A robot's cabin sides lean inward by 1.4 degrees, but its locker doors and the panel opposite stand upright. At each end of these two openings a wedge-shaped step is left open, and rain would enter. Please close it; there are four such places in each robot, 160 a year. Datum: the outer face of the aluminium wall behind the doors, at the deck's top. At the rear end of the openings the skin of the corner cover is 41.2 mm out at the deck and 28.5 mm out at the top plate, 510 mm higher; at the front end, where the side curves in more, it is 40.5 and 27.5 mm out. That cover is 3 mm thick, ends square at the opening, and will be bonded to your part. The nearest door edge is only 5 mm from the cover's end. Your part is fixed permanently to the aluminium wall and has no load beyond knocks from goods and hands.

The step is a flat trapezium, so I cut it from sheet by laser: 5052-H32, welded by its straight edge to the wall and powder coated with it.

Thickness is set by the door. Of the 5 mm between cover and door edge, 3 mm of sheet and a thin bond leave about 1.9 mm for the door to swing clear.

The piece is 509 mm high, with 0.5 mm free at the deck and at the top plate. It is 39.4 mm wide at the bottom and 26.9 mm at the top, so its outer edge follows the 1.4 degree lean. That edge has to stop inside the skin, within the cover's 3 mm wall, and the widths allow for the sides, which also curve inward toward the robot's ends. A piece 1.5 mm wider would lie only 0.4 to 0.1 mm inside the skin at the rear, and at the front it would stand 0.3 to 0.9 mm proud, so a metal edge would show there. This one lies 0.6 to 1.9 mm inside the skin at all four corners, and the cover's end can be bonded against it. It has no holes or folds, so the same blank, turned over, fits all four corners.

The model, in CadQuery:

```python
"""Jamb. Closes the step between the cabin's leaning side and the upright doors.

Drawn flat: x runs outward from the robot's middle, y is the height above the ground.
The brief's datum, the wall's outer face at the deck's top, is at x = 260, y = 456.
"""

import math
import cadquery as cq

SEAM = 1
HALF = 303
TAPER = 1.4
Z_WAIST = 430
DECK_Z = 452
DECK_T = 4
TOP_Z = 966
FLOOR_Z = DECK_Z + DECK_T
FRAME_X = 257
FRAME_T = 3


def slope(angle):
    return math.tan(math.radians(angle))


FACE_X = FRAME_X + FRAME_T
JAMB_T = 3

low, high = FLOOR_Z + SEAM / 2, TOP_Z - SEAM / 2
out = lambda z: HALF - 3 - (z - Z_WAIST) * slope(TAPER)  # the side curves in by up to 2.4 at the openings' ends

result = (
    cq.Workplane("XY")
    .polyline([(FACE_X, low), (out(low), low), (out(high), high), (FACE_X, high)])
    .close()
    .extrude(JAMB_T)
)
```
